A terminal box stands on the round body of a motor, and the joint must keep out oil and coolant splash (IP65) with the body at about 85 °C. The body is 101 mm across; the box is 41.5 mm long and touches it metal to metal at its feet, whose 4.5 mm screw holes lie 45 degrees each side of the top, and between the feet it leaves a gap of 1.2 mm. Measured from the box's front edge, the seal has to leave open a terminal flat from 4 to 37 mm and two grommets 12.5 mm across, centred at 10.5 mm and 24 degrees each side; 1,500 a year.

The gap is fixed by metal contact, so the sheet's thickness sets the squeeze. I take 1.5 mm NBR: in 1.2 mm it is pressed by 20%, however hard the screws are tightened. NBR stands oil and 85 °C.

It is a plain frame cut from flat sheet on a steel-rule die, and it bends to the body's curve by itself. It covers 82 degrees, ending just short of the screw holes. The window spans 70 degrees, which clears the grommets' rims at 31 degrees and leaves sides about 5 mm wide.

Front and rear rims are 4 mm. The front one can't be wider, because the flat begins there and the grommets' edges follow 0.25 mm behind.

CAD program (build123d, mm):

```python
"""Box gasket, drawn bent as it lies on the body: z runs along the body's axis from the box's front edge, and x points to the top."""

from build123d import *

BODY_D = 101
BODY_R = BODY_D / 2
BOX_L = 41.5
FOOT_R = 56.5
GASKET_T = 1.5
GASKET_ARC = 82
GASKET_WINDOW_ARC = 70
GASKET_RIM = 4


def section(points):
    """Half section of a turned piece, from (radius, z) corners."""
    with BuildSketch(Plane.XZ) as half:
        with BuildLine():
            Polyline(*points, close=True)
        make_face()
    return half.sketch


def band(inner_r, outer_r, z0, z1):
    return section([(inner_r, z0), (outer_r, z0), (outer_r, z1), (inner_r, z1)])


with BuildPart() as gasket:
    revolve(Rot(0, 0, -GASKET_ARC / 2) * band(BODY_R, BODY_R + GASKET_T, 0, BOX_L), Axis.Z, GASKET_ARC)
    revolve(Rot(0, 0, -GASKET_WINDOW_ARC / 2) * band(BODY_R - 1, FOOT_R, GASKET_RIM, BOX_L - GASKET_RIM), Axis.Z, GASKET_WINDOW_ARC, mode=Mode.SUBTRACT)

result = gasket.part
```
